- Secures the two power leads where they leave a drone's battery case, so that a tug doesn't reach their solder joints.
- Datum: centre of the case's upright window, on the rear face of the circuit board inside; z points out of the case, x toward the case's middle, mm.
- Window: 20.6 high along y, 7.2 wide at its ends and 8.3 at mid-height.
- At y = 0 the wall's inner face is at z = 2.2 and its outer face at z = 3.4. Both lean inward by 0.6° toward top and bottom, which puts the inner face at z = 2.07 at y = ±12.8. Inside, the wall curves away from x = -1.3 outward, into the case's corner.
- Leads: 4.2 across in soft silicone, centred at x = -0.6, y = ±3.6 at the board. They bend outward from there: at z = 5.9 the one at y = -3.6 is centred at x = -3.4, and the other at x = -2.4. They are soldered before this part goes on.
- Two case halves close over it along y = 0.
- Another cover begins at z = 7.9.
- 400 a year; dry.

The leads are already soldered, so they can't be threaded through holes. Two slots open at the side let them be pressed in. Each is 3.7 mm wide and squeezes the 4.2 mm silicone by 0.5 mm; a neutral-cure silicone adhesive then fixes it, as other glues don't hold on silicone.

The body is 6.8 x 20 x 7 mm. It fills the window but for small gaps and reaches 3.6 mm outside the wall. It supports the lead at y = 3.6 over all of that; the other bends toward its slot's open side and is half out of it after 2.5 mm.

A pull must not draw the clamp out. A tab 1.7 mm thick therefore reaches 2.5 mm past the window at top and bottom, and lies between board and wall. It covers only the inner half of the width, where the wall is still flat. The case halves shut it in, so it needs no screws.

A 2 mm tab would be too thick. The wall's lean leaves 2.07 mm at its tips, so it would have 0.07 mm to spare, and a printed part can come out 0.2 mm over: the case might not close. At 1.7 mm the tab has 0.37 mm of play, and still 0.17 mm if it comes out 0.2 mm over. With that play a tug would reach the solder joints before the tab meets the wall, so the clamp is also glued to the board, with the same silicone adhesive.

For 400 small pieces a year I print it in PA12, which insulates and needs no mould.

CAD program (FreeCAD, mm):

```python
"""Lead clamp. It fills the leads' window, and its tabs are shut in between the circuit board and the case halves; the leads are pressed into its slots and bonded. z points out of the case."""

import FreeCAD as App
import Part
from FreeCAD import Vector

BOTH = (-1, 1)
LEAD_D = 4.2
LEAD_PITCH = 7.2
PACK_LEAD_X = -29.2
LEAD_GRIP = 3.7
PORT_X, PORT_W, PORT_H = 28.6, 7.2, 20.6  # the leads' upright window: its distance from the case's middle, its width at the ends and its height
BALANCE_L = 7
CLAMP_TAB, CLAMP_TAB_T = 2.5, 1.7  # 0.37 thinner than the room under the leaning wall; the clamp is glued to the board, which takes up the play


def slot(end, y):
    """A lead's slot, open towards -x, with its round end at x = end."""
    r = LEAD_GRIP / 2
    start = end - 2 * PORT_W
    a, b = Vector(start, y - r, 0), Vector(end - r, y - r, 0)
    c, d = Vector(end - r, y + r, 0), Vector(start, y + r, 0)
    wire = Part.Wire([
        Part.LineSegment(a, b).toShape(),
        Part.Arc(b, Vector(end, y, 0), c).toShape(),
        Part.LineSegment(c, d).toShape(),
        Part.LineSegment(d, a).toShape(),
    ])
    return Part.Face(wire).extrude(Vector(0, 0, BALANCE_L))


width, height = PORT_W - 0.4, PORT_H - 0.6
clamp = Part.makeBox(width, height, BALANCE_L, Vector(-width / 2, -height / 2, 0))
tabs = Part.makeBox(PORT_W / 2, PORT_H + 2 * CLAMP_TAB, CLAMP_TAB_T, Vector(-0.2, -PORT_H / 2 - CLAMP_TAB, 0))
clamp = clamp.fuse(tabs).removeSplitter()
for i in BOTH:
    clamp = clamp.cut(slot(PORT_X + PACK_LEAD_X + LEAD_D / 2, i * LEAD_PITCH / 2))

result = clamp.removeSplitter()
Part.show(result)
```
